This part holds the ball nut of a powered knee's screw drive and lets it tilt. Datum: the tilt axis, level and side to side, where it crosses the upright screw.

Two fixed blocks stand 36 mm apart. From each, an 8 mm pin tip reaches in on the axis. The bronze bushes for these tips are 12 mm outside and 5 mm long, with a flange 16 mm across and 1.4 mm thick; leave 0.1 mm of play beside each flange.

The nut has a 22 mm body, 22 mm long, below a 6 mm flange of 40 × 25 mm, whose short side lies along the axis. Its four M3 screws are on a 31 mm circle, at 60 degrees to the axis. The drive's bearing cap can come down to 16 mm above the axis, and the base plate is 18 mm below it.

Thrust is 3 kN either way, tilt about 7 degrees. Two a year.

Width comes first: 36 mm less two flanges and their play leaves 33 mm. The nut's 22 mm bore takes the middle, so each side wall is 5.5 mm, just enough for a 5 mm bush.

The block is 18 mm high with the axis at mid-height. That leaves 3 mm of metal above and below the 12 mm bush bores. It also puts the top of the nut's flange at 9 + 6 = 15 mm, below the bearing cap's 16 mm. A block 2 mm taller would reach the cap.

Front to back it is 40 mm, to carry the whole flange, with 11 mm corner radii. When the screw pushes down, the flange sits on the block; when it pulls up, each M3 screw takes 750 N in a thread 9 mm deep.

I mill it from 7075 for those threads and thin walls. The two bush bores are reamed in one pass, so that both bushes share one axis and the block tilts freely.

The part in CadQuery (millimetres):

```python
"""Nut carrier."""

import math
import cadquery as cq

SIDE_PLAY = 0.1  # beside each bush flange
EDGE = 0.5  # edge break and lead-in
PITCH = {3: 0.5, 4: 0.7, 5: 0.8, 6: 1, 8: 1.25}  # ISO coarse
HEAD_GAP = 36
PIN_D = 8
BUSH_WALL, BUSH_FLANGE_T = 2, 1.4
CARRIER_L, CARRIER_H, CARRIER_R = 40, 18, 11
FORK_W = HEAD_GAP - 2 * (BUSH_FLANGE_T + SIDE_PLAY)  # width of the block, between the bush flanges
NUT_D = 22
NUT_PCD = 31
TAP_D, TAP_DEPTH = 3, 9


def polar(r, angle):
    return r * math.cos(math.radians(angle)), r * math.sin(math.radians(angle))


NUT_BOLTS = [polar(NUT_PCD / 2, a) for a in (60, 120, 240, 300)]

# Block with its end outlines broken
part = (
    cq.Workplane("XY")
    .box(FORK_W, CARRIER_L, CARRIER_H)
    .edges("|Z")
    .fillet(CARRIER_R)
    .faces("|Z")
    .edges()
    .chamfer(EDGE)
)

# Nut bore with a lead-in at the top, and the blind threads around it
part = (
    part.faces(">Z")
    .workplane(origin=(0, 0, 0))
    .cskHole(NUT_D, NUT_D + 2 * EDGE, 90)
    .pushPoints(NUT_BOLTS)
    .hole(TAP_D, TAP_DEPTH)
    .pushPoints(NUT_BOLTS)
    .hole(TAP_D - PITCH[TAP_D], TAP_DEPTH + 2 * PITCH[TAP_D])
)

# Bush bore with a lead-in at both ends
part = (
    part.faces(">X")
    .workplane(origin=(0, 0, 0))
    .hole(PIN_D + 2 * BUSH_WALL)
    .faces("<X or >X")
    .edges("%CIRCLE")
    .chamfer(EDGE)
)

result = part
```
